Behind the round belly panel of a robot, this part keeps a camera and four distance sensors in their pockets. The datum is the centre of the panel's flat rear seat. The sensors, 12 mm square, have their backs 4 to 7 mm in front of the seat and about 20 mm above, below, left and right of the centre, each tilted outward by roughly 10 to 15°. The camera, 14 mm square, looks up 25°; the middle of its back is 1 mm in front of the seat and 6 mm below the centre. Leads leave from the middle of each back. Screws of 2.9 mm enter the panel at 21 mm radius on the diagonals. All must pass a 60 mm opening. Indoors, 30 a year.

Five backs at five angles would need five clamps, or one piece with a slanted pad for each. Printing in PA12 powder gives the slants at no extra cost, so I take the single piece.

A disc of 58 mm, 2.5 mm thick, passes the opening. Four round pads of 9.5 mm rise from it, each cut off parallel to its sensor's back. A 7 mm hole through each pad lets the lead out and leaves a ring that presses evenly.

The camera's tilt puts its upper edge about 2 mm behind the seat, which would nearly cut through the disc. There the plate is thickened to 5 mm over an area of 19 x 14 mm. In front, a 13 x 12 mm pad supports the lower part of the camera's back, with a 9 mm hole for its lead.

Four 3.4 mm holes on the diagonals, between the pads, take the screws.

CAD program (FreeCAD, mm):

```python
"""Sensor plate. It holds the camera and each distance sensor in its pocket by a slanted pad.

The origin lies on the upright axis of the robot's round figure, at the level the robot stands on; z is up and the front faces -y.
The centre of the panel's rear seat is at x = 0, y = -68, z = 104.
"""

import math
import FreeCAD as App
import Part
from FreeCAD import Vector


def sin(degrees):
    return math.sin(math.radians(degrees))


def cos(degrees):
    return math.cos(math.radians(degrees))


def ring(radius, count, start=45):
    """Places evenly spaced on a bolt circle."""
    return [(radius * cos(start + 360 * k / count), radius * sin(start + 360 * k / count)) for k in range(count)]


M3_CLEAR = 3.4
PRINT_PLAY = 0.5  # across a printed seat
BODY_ROWS = [(22, 22), (26, 40), (39, 62), (56, 75.5), (76, 83), (98, 85.5), (126, 82), (150, 74), (166, 71.5), (188, 77), (206, 81.5), (222, 83), (246, 80)]  # z, radius
BELLY_Z = 104
BELLY_SEAT = 68
SENSOR_SCREWS = ring(21, 4)
LENS_T = 1
LENS_SINK = 0.4
LENS_PITCH = 22
LENS_BACK = LENS_SINK + LENS_T
LENSES = [(0, 0), *ring(LENS_PITCH, 4, 0)]
CAMERA_W, SENSOR_W, SENSOR_T = 14, 12, 7
CAMERA_LENS = (8, 7)
CAMERA_GAP = 2.2
CAMERA_TILT = 25  # with its wide lens it sees from 4 degrees below level to 54 above: a face at the screen lies at about 40
HOOD_H = 1.5
SENSOR_PLATE_D, SENSOR_PLATE_T, SENSOR_PAD, CAMERA_PAD, SENSOR_LEAD, CAMERA_LEAD = 58, 2.5, 9.5, 4, 7, 9


def circles(d, points, start, length):
    """Cylinders at places on the seat, from so far in front of it toward the visitor."""
    return [Part.makeCylinder(d / 2, length, Vector(x, -BELLY_SEAT - start, BELLY_Z + up), Vector(0, -1, 0)) for x, up in points]


def rounded(w, h, r, point, start, length):
    """A block with rounded corners at a place on the seat, from so far in front of it toward the visitor."""
    x, up = point
    box = Part.makeBox(w, length, h, Vector(x - w / 2, -BELLY_SEAT - start - length, BELLY_Z + up - h / 2))
    return box.makeFillet(r, [e for e in box.Edges if e.BoundBox.YLength > length / 2])


def on_head(side, up):
    """The direction so many degrees from the figure's front toward +x, and so many upward."""
    return Vector(cos(up) * sin(side), -cos(up) * cos(side), sin(up))


spline = Part.BSplineCurve()
spline.interpolate([Vector(r, z, 0) for z, r in BODY_ROWS])
body_curve = spline.toShape()


def body_at(z):
    """The body's radius at a height, and how many degrees its face looks upward there."""
    low, high = body_curve.FirstParameter, body_curve.LastParameter
    for _ in range(40):
        middle = (low + high) / 2
        low, high = (middle, high) if body_curve.valueAt(middle).y < z else (low, middle)
    way = body_curve.tangentAt(low)
    return body_curve.valueAt(low).x, -math.degrees(math.atan2(way.x, way.y))


def lens_plane(x, up):
    """The belly's face at a window: a point and the outward normal."""
    radius, tilt = body_at(BELLY_Z + up)
    side = math.degrees(math.asin(x / radius))
    return Vector(radius * sin(side), -radius * cos(side), BELLY_Z + up), on_head(side, tilt)


def sensor_plane(x, up):
    """The back of a distance sensor, which stands square behind its window: the four look out fanwise."""
    origin, normal = lens_plane(x, up)
    return origin - normal * (LENS_BACK + HOOD_H + SENSOR_T), normal


def camera_plane():
    """The back of the camera, which looks up through the middle window."""
    axis = on_head(0, CAMERA_TILT)
    origin, normal = lens_plane(*LENSES[0])
    lens = origin - normal * (LENS_BACK + CAMERA_GAP)
    return lens - axis * (SENSOR_T + CAMERA_LENS[1]), axis


sensor_backs = [sensor_plane(*at) for at in LENSES[1:]]
camera_back = camera_plane()[0]
pads = [(origin.x, origin.z - BELLY_Z) for origin, normal in sensor_backs]
camera = (camera_back.x, camera_back.z - BELLY_Z)

# slanted pads behind the distance sensors
sensor_pads = Part.makeCompound(circles(SENSOR_PAD, pads, 0, 2 * SENSOR_T))
sensor_pads = sensor_pads.cut([Part.makeCylinder(1.5 * SENSOR_W / 2, 2 * SENSOR_T, origin, normal) for origin, normal in sensor_backs])

plate = circles(SENSOR_PLATE_D, [(0, 0)], -SENSOR_PLATE_T, SENSOR_PLATE_T)[0]
plate = plate.fuse(sensor_pads.Solids + [
    rounded(CAMERA_W - 1, CAMERA_W - 2, 1, camera, 0, CAMERA_PAD),
    rounded(CAMERA_W + 5, CAMERA_W, 2, (0, 0), -2 * SENSOR_PLATE_T, 2 * SENSOR_PLATE_T),
]).removeSplitter()

# room for the tilted camera
pocket_w = CAMERA_W + 2 * PRINT_PLAY
pocket = Part.makeBox(pocket_w, pocket_w, 2 * SENSOR_T, Vector(-pocket_w / 2, -pocket_w / 2, 0))
pocket.rotate(Vector(0, 0, 0), Vector(1, 0, 0), 90 - CAMERA_TILT)
pocket.translate(camera_back)
plate = plate.cut(pocket)

for d, points in ((SENSOR_LEAD, pads), (CAMERA_LEAD, [camera]), (M3_CLEAR, SENSOR_SCREWS)):
    plate = plate.cut(circles(d, points, -2 * SENSOR_T, 4 * SENSOR_T))

result = plate.removeSplitter()
Part.show(result)
```
